Lower hull of a toy crawler; it carries the electrics and suspension. Datum: mid-wheelbase on the floor; x back, z up, mm.

- Suspension links, 3 thick, hinge at z 43 on 2 x 10 tapping screws, whose shoulder is 2.8 thick and takes 3.4 of the length and whose point takes 1.6: x -26 with inner faces at y ±17.6, x 26 at ±24. Up to 55 N on one hinge.
- Strut eyes, 2.6 wide, bore 3.76, at x ±50, y ±20.5, z 64; 23 N each.
- The body lands at z 67.5: lugs with 1.6 holes at x -15 and 19, y ±24.6; 4.35 spigots, 1.6 long and bored through, at x -35.5, y ±10. Cage posts stand at y ±29.
- Cell 36.5 x 20 x 7.5 with a 5.8 x 4.4 plug beside it, reached from below by a hooked door with an M2 screw.
- Slide switch 12.7 x 6.9 x 8, worked from below by a 3 x 4 lever that travels 4 across the hull.
- Board 40 x 41, underside z 57, centre x 10; holes at x 18, y ±15.5.
- Motor plugs (5 x 6.4 openings) enter at x -49, y 0 and at x 43, y 5, each on two 1.2 leads.
- Axles rise below: beyond x ±45 stay above z 55.
- 100,000 a year.

Nearly every neighbour fixes a point on this hull, so one moulding should hold them all. At 100,000 a year that is ABS, injection moulded, 1.5 mm thick, parted at the rim.

The keel is flat at z 43 in the middle and climbs to about 60 at both ends, over the rising axles. Each hinge gets a 5.4 mm lug with a 1.6 mm hole for a shoulder screw. With 5 mm of full thread behind the point, 55 N is about 5.5 MPa mean on the plastic. But the link pulls 1.7 mm outside the lug, 4.2 mm from the thread's middle, so the hole's mouth sees about 5.5 x (1 + 6 x 4.2 / 5) = 33 MPa. ABS yields near 40 MPa, so it holds, with a fifth in hand. Side slides form these holes and the strut pegs. The pegs are 3.6 mm thick and 3.6 long, so a 2.6 mm eye can rock.

The cell lies across the hull in a pocket 21 x 43.2 x 9 mm, open downwards, with a rib that keeps it off the plug. A boss beside the pocket takes a brass insert, since the door's screw is used often. The body's screws are driven up through deep wells. Slotted posts grip the motor leads, to keep a tug off the board.

CAD program (build123d, mm):

```python
"""Tub."""

import math
from functools import cache
from build123d import *

WALL, SKIN = 1.5, 1.2  # housings, panels
DRAFT, FINE_DRAFT = 1, 0.6  # outer walls; ribs, bores and pockets
LEAD_IN = 0.3
PILOT, CLEAR, BOSS_D, WELL_D = 1.6, 2.2, 4.2, 4.4  # for 2 mm tapping screws
PLAY = 0.2  # between two mouldings that run in each other
PIVOT_X = 26
PIVOT_Z = 43
LINK_Y = {-1: 17.6, 1: 24}
LUG_D, LUG_W, LUG_PILOT = 5.4, 8.4, 7.2  # the tub's pivot lugs
STRUT_Y, STRUT_TOP_X, STRUT_TOP_Z = 20.5, 50, 64
EYE_PEG_D = 3.6
EYE_GAP = 3.6
EYE_SHOULDER_D = 4.8
TUB_PLAN = [(-54.8, 13.5), (-53.2, 16), (-42, 16), (-25, 28.6), (31, 28.6), (44, 16), (54.5, 16), (56.5, 13)]
TUB_KEEL = [(-56, 60.5), (-39, 56.8), (-19, 43), (14.5, 43), (21, 47.4), (27, 50.4), (38, 59), (58, 60.5)]
TUB_FLOOR, TUB_RIM = 43, 67.5
CHIN_X, CHIN_W, CHIN_LEAN = (-34, -10), 17, 8
BODY_X, BODY_Y = (-15, 19), 24.6  # the body's screws, driven from below
NOSE_SCREWS, SPIGOT_L = [(-35.5, -10), (-35.5, 10)], 1.6  # two more screws go up through the body's spigots
BAY_X, BAY_Y, BAY_TOP = (-8.5, 12.5), (-23.2, 20), 52
CELL, CELL_Y = (20, 36.5, 7.5), 1.25  # 752035 pouch cell with its protection board
DOOR_SCREW_Y = -25.8
DOOR_TABS = (-3, 7)
DOOR_TAB_W = 4
DOOR_TAB_Y = 25.2
INSERT = (3, 3)
INSERT_Z = TUB_FLOOR + 2.4
PLUG = (5.8, 4.4)
PLUG_X = 1
PLUG_Y = -20.8
SOCKET_L = 7
PIGTAIL_X, PIGTAIL_GRIP = -2, (-8.2, -21.8, 55.2)  # the board's edge bars this hole to the socket, and a fork takes the pull on its lead
SWITCH = (6.9, 12.7, 8)
LEVER = (3, 4, 4)
SWITCH_TRAVEL = 4
SWITCH_X, SWITCH_Z, SWITCH_SCREW_Y = -13.8, TUB_FLOOR + WALL, 8.4
BOARD_AT = (10, 0, 57)
BOARD_HOLES = [(8, -15.5), (8, 15.5)]
BOARD_POSTS = [(-6, -13), (-6, 0), (-6, 13), (27.5, 0)]
STEER_LEAD_AT, DRIVE_LEAD_AT, LEAD_HOLE = (-49, 0), (43, 5), (5, 6.4)  # they pass a two-pole JST PH plug
LEAD_GRIP_W = 2.1
LEAD_GRIPS = {-1: (-36, 0, 65), 1: (36, 5, 65)}


def sin(degrees):
    return math.sin(math.radians(degrees))


def cos(degrees):
    return math.cos(math.radians(degrees))


def tan(degrees):
    return math.tan(math.radians(degrees))


def polar(r, degrees):
    return r * cos(degrees), r * sin(degrees)


def bearing(a, b):
    return math.degrees(math.atan2(b[1] - a[1], b[0] - a[0]))


Y = Vector(0, 1, 0)
Z = Vector(0, 0, 1)
CUT, COMMON = Mode.SUBTRACT, Mode.INTERSECT


def level(z):
    """A plane for (x, y); it faces up."""
    return Plane.XY.offset(z)


def side(y):
    """A plane for (x, z); it faces left."""
    return Plane.XZ.offset(-y)


def both_sides(half):
    """A closed outline from its half at +y."""
    return [(x, -y) for x, y in half] + half[::-1]


def oblong(x0, x1, y0, y1):
    return [(x0, y0), (x1, y0), (x1, y1), (x0, y1)]


def around(x, y, long, wide):
    return oblong(x - long / 2, x + long / 2, y - wide / 2, y + wide / 2)


def inset(points, by):
    """The polygon with each edge moved in."""
    turn = math.copysign(1, sum(a[0] * b[1] - b[0] * a[1] for a, b in zip(points, points[1:] + points[:1])))
    moved = []
    for before, point, after in zip(points[-1:] + points, points, points[1:] + points[:1]):
        m, n = (Vector(*polar(turn, bearing(a, b) + 90)) for a, b in ((before, point), (point, after)))
        moved.append(tuple(Vector(*point) + (m + n) * (by / (1 + m.dot(n))))[:2])
    return moved


def outline(points, plane=Plane.XY, radius=0):
    with BuildSketch(plane) as sketch:
        Polygon(*points, align=None)
        if radius:
            fillet(sketch.vertices(), radius)
    return sketch.sketch


def prism(points, plane, depth, draft=0, radius=0, mode=Mode.ADD):
    """Extrudes a polygon; with draft it narrows as it leaves its plane, either way."""
    if not draft:
        return extrude(outline(points, plane, radius), depth, dir=plane.z_dir, mode=mode)
    return loft([outline(points, plane, radius), outline(inset(points, abs(depth) * tan(draft)), plane.offset(depth), radius)], ruled=True, mode=mode)


def post(at, way, d, length, draft=0, mode=Mode.ADD):
    """A round boss, peg or hole from a point; with draft it narrows along its way."""
    plane = Plane(at, z_dir=way)
    solid = Solid.make_cone(d / 2, d / 2 - length * tan(draft), length, plane) if draft else Solid.make_cylinder(d / 2, length, plane)
    add(solid, mode=mode)


def hole(at, way, d, length, draft=0):
    post(at, way, d, length, draft, CUT)


def peg(at, way, d, length, draft=0):
    """A post that enters a hole: its end has a lead-in."""
    post(at, way, d, length - LEAD_IN, draft)
    post(Vector(at) + way * (length - LEAD_IN), way, d - 2 * (length - LEAD_IN) * tan(draft), LEAD_IN, 30)


def mouth(at, way, d):
    """The lead-in of a hole."""
    hole(at, way, d + 2 * LEAD_IN * tan(30), LEAD_IN + 0.1, 30)


def pilot(at, way, depth, d=PILOT):
    """The cored hole for a tapping screw."""
    hole(at, way, d, depth, FINE_DRAFT)


def eye_peg(x, z, s, start):
    """The shouldered peg for a strut's eye, from y = s * start."""
    shoulder = STRUT_Y - EYE_GAP / 2
    post((x, s * start, z), s * Y, EYE_SHOULDER_D + 2 * (shoulder - start) * tan(DRAFT), shoulder - start, DRAFT)
    peg((x, s * shoulder, z), s * Y, EYE_PEG_D, EYE_GAP, FINE_DRAFT)
    pilot((x, s * (shoulder + EYE_GAP), z), -s * Y, 6.6)


def tub_body(wall=0):
    """The tub's outside, or with a wall the room inside it."""
    keel = inset(TUB_KEEL + [(x, TUB_RIM + 10) for x, _ in (TUB_KEEL[-1], TUB_KEEL[0])], wall)
    with BuildPart() as body:
        prism(keel, side(40), 80)
        prism(inset(oblong(*CHIN_X, -CHIN_W, CHIN_W), wall), level(TUB_RIM), TUB_FLOOR + wall - TUB_RIM, CHIN_LEAN, 3 - wall)
        prism(inset(both_sides(TUB_PLAN), wall), level(TUB_RIM), TUB_FLOOR - 1 - TUB_RIM, FINE_DRAFT, 2 - wall, COMMON)
    return body.part


BAY = oblong(*BAY_X, *BAY_Y)


@cache
def make_tub():
    board_z, bay_x, switch_top = BOARD_AT[2], sum(BAY_X) / 2, SWITCH_Z + SWITCH[2]
    rise = lambda x, y, top, d: post((x, y, top), -Z, d, top - TUB_FLOOR, -FINE_DRAFT)
    lugs = [(end * PIVOT_X, link_y - PLAY, s) for end, link_y in LINK_Y.items() for s in (-1, 1)]
    with BuildPart() as fittings:
        prism(inset(BAY, -WALL - 0.1), level(TUB_FLOOR), BAY_TOP + WALL - TUB_FLOOR, FINE_DRAFT)
        prism(around(SWITCH_X, 0, SWITCH[0] + 2.8, SWITCH[1] + 2.8), level(TUB_FLOOR), 5, FINE_DRAFT, 1)  # the switch's pocket
        for s in (-1, 1):
            for x in BODY_X:
                rise(x, s * BODY_Y, TUB_RIM, WELL_D + 2.4)
            rise(SWITCH_X, s * SWITCH_SCREW_Y, switch_top, BOSS_D)
        for x, y, z in (*LEAD_GRIPS.values(), PIGTAIL_GRIP):
            prism(around(x, y, 1.7, LEAD_GRIP_W + 4), level(TUB_FLOOR), z + 1.6 - TUB_FLOOR, FINE_DRAFT)
            prism(around(x, y, 3, LEAD_GRIP_W), level(z - 1.2), 5, -FINE_DRAFT, mode=CUT)
        for x, y in NOSE_SCREWS:
            rise(x, y, TUB_RIM, WELL_D + 2.4)
        for x, y in BOARD_HOLES:
            rise(BOARD_AT[0] + x, y, board_z, BOSS_D)
        for x, y in BOARD_POSTS:
            rise(x, y, board_z, 2)
        rise(bay_x, DOOR_SCREW_Y, INSERT_Z + INSERT[1] + SKIN, 2 * INSERT[0])
        add(tub_body(WALL / 2), mode=COMMON)
    with BuildPart() as tub:
        add(tub_body())
        for x, face, s in lugs:
            prism(oblong(x - LUG_D / 2, x + LUG_D / 2, s * (face - LUG_W), s * face), level(PIVOT_Z), 12, -FINE_DRAFT)
        add(tub_body(WALL), mode=CUT)
        for x, face, s in lugs:
            post((x, s * face, PIVOT_Z), -s * Y, LUG_D, LUG_W)
            hole((x, s * (face + PLAY), PIVOT_Z), -s * Y, PILOT, LUG_PILOT + PLAY)
            prism(oblong(x - 1.4, x + 1.4, s * (face - LUG_W + 1.3), s * (face - 1.3)), level(PIVOT_Z + 2.4), 12, -FINE_DRAFT, mode=CUT)
        add(fittings.part)
        for s in (-1, 1):
            for x in BODY_X:
                hole((x, s * BODY_Y, TUB_RIM - WALL), -Z, WELL_D - 0.2, TUB_RIM - TUB_FLOOR, -FINE_DRAFT)
                hole((x, s * BODY_Y, TUB_RIM), -Z, CLEAR, WALL)
            for x in (-STRUT_TOP_X, STRUT_TOP_X):
                eye_peg(x, STRUT_TOP_Z, s, 15.2)
            pilot((SWITCH_X, s * SWITCH_SCREW_Y, switch_top), -Z, 7)
        for x, y in BOARD_HOLES:
            pilot((BOARD_AT[0] + x, y, board_z), -Z, 7)
        for x, y in NOSE_SCREWS:
            hole((x, y, TUB_RIM), -Z, WELL_D, SPIGOT_L)
            mouth((x, y, TUB_RIM), -Z, WELL_D)
            hole((x, y, TUB_RIM), -Z, CLEAR, SPIGOT_L + WALL)
            hole((x, y, TUB_RIM - SPIGOT_L - WALL), -Z, WELL_D - 0.2, TUB_RIM - TUB_FLOOR, -FINE_DRAFT)
        hole((bay_x, DOOR_SCREW_Y, TUB_FLOOR), Z, INSERT[0] + PLAY, INSERT_Z - TUB_FLOOR)
        hole((bay_x, DOOR_SCREW_Y, INSERT_Z), Z, INSERT[0] - 0.08, INSERT[1])
        prism(BAY, level(TUB_FLOOR), BAY_TOP - TUB_FLOOR, FINE_DRAFT, mode=CUT)
        prism(oblong(BAY_X[0] - 0.5, PLUG_X + SOCKET_L + 0.7, CELL_Y - CELL[1] / 2 - 1.5, CELL_Y - CELL[1] / 2 - 0.3), level(BAY_TOP), TUB_FLOOR + 1 - BAY_TOP, FINE_DRAFT)  # keeps the cell off the plug
        prism(around(PIGTAIL_X, PLUG_Y, PLUG[0] + 0.4, PLUG[1] + PLAY), level(BAY_TOP), WALL, mode=CUT)
        prism(around(SWITCH_X, 0, SWITCH[0] + PLAY, SWITCH[1] + PLAY), level(SWITCH_Z), SWITCH[2], -FINE_DRAFT, mode=CUT)
        prism(around(SWITCH_X, 0, LEVER[0] + 1, LEVER[1] + SWITCH_TRAVEL + 1), level(TUB_FLOOR), WALL, radius=0.6, mode=CUT)
        for x in DOOR_TABS:
            prism(oblong(x - DOOR_TAB_W / 2 - 0.2, x + DOOR_TAB_W / 2 + 0.2, BAY_Y[1] + WALL + 0.4, DOOR_TAB_Y), level(TUB_FLOOR), WALL, mode=CUT)
        for x, y in (STEER_LEAD_AT, DRIVE_LEAD_AT):
            prism(around(x, y, *LEAD_HOLE), level(55), 10, radius=0.8, mode=CUT)
    return tub.part


result = make_tub()
```
